- Drives the clamping plate of a cable terminal and never comes apart from it.
- Works in an M8 thread through a steel wall 8 mm thick; the plate is on the inner side, the electrician on the outer.
- Plate: 3.5 mm thick and 13 mm across, so it can't pass the thread. It has a 4.2 mm hole, opened to 6.2 mm for the last 1.5 mm on the cable's side. It must swivel, and nothing may stand out of it toward the cable.
- Travel: 12 mm, from the plate touching the wall to fully closed.
- Torque: 10 Nm, giving about 9 kN.
- Fully open, a plastic cover lies 26.74 mm from the wall's inner face, at its nearest point over the screw.
- 90,000 a year, in a damp switchroom.

Length comes first. The wall takes 8 mm and the travel 12, and 1.5 mm stays under the head when the plate is closed, so the threaded part is 21.5 mm. With a 5 mm head the screw would end 0.24 mm short of the cover when open, and only 0.09 mm short when it is backed out until the pin's 0.15 mm of play is taken up. A moulded cover can't be held that closely, and the screw might press on it. So the head is 4.5 mm high, which leaves 0.74 mm when open and 0.59 mm when backed out.

The head is 11 mm across with a 6 mm hexagon socket, 3.5 mm deep. That leaves 2 mm of steel outside the socket's corners, where an 8 mm shank would leave 0.5.

The plate has to be joined after the screw is through the wall. A 4 mm pin at the tip passes the thread and the plate's hole, and is then riveted to 5.6 mm inside the recess. It ends 0.35 mm below the plate's face and has 0.15 mm of play to swivel.

Cold heading forms head, socket and pin in one run, and the thread is rolled. The surface is hardened, but the pin stays soft for riveting. Zinc plating protects it.

The part in build123d (millimetres):

```python
"""Terminal screw."""

from build123d import *

CLAMP_D = 8
CLAMP_LONG = 21.5
CLAMP_HEAD = (11, 4.5)  # low enough to clear the cover when open
CLAMP_KEY = 6
PLATE_THICK = 3.5
PLATE_SINK = (6.2, 1.5)
PIN_D, PIN_LONG, PIN_HEAD = 4, PLATE_THICK - PLATE_SINK[1] + 0.15, (5.6, 1)
CUT = Mode.SUBTRACT
UP = (Align.CENTER, Align.CENTER, Align.MIN)
DOWN = (Align.CENTER, Align.CENTER, Align.MAX)
riveted = True

with BuildPart() as screw:
    Cylinder(CLAMP_D / 2, CLAMP_LONG, align=UP)
    with Locations((0, 0, CLAMP_LONG)):
        Cylinder(CLAMP_HEAD[0] / 2, CLAMP_HEAD[1], align=UP)
    with BuildSketch(Plane.XY.offset(CLAMP_LONG + CLAMP_HEAD[1])):
        RegularPolygon(CLAMP_KEY / 2, 6, major_radius=False)
    extrude(amount=1 - CLAMP_HEAD[1], mode=CUT)
    Cylinder(PIN_D / 2, PIN_LONG, align=DOWN)
    with Locations((0, 0, -PIN_LONG)):
        d = PIN_HEAD[0] if riveted else PIN_D
        Cylinder(d / 2, PIN_HEAD[1] * (PIN_HEAD[0] / d) ** 2, align=DOWN)

result = screw.part
```
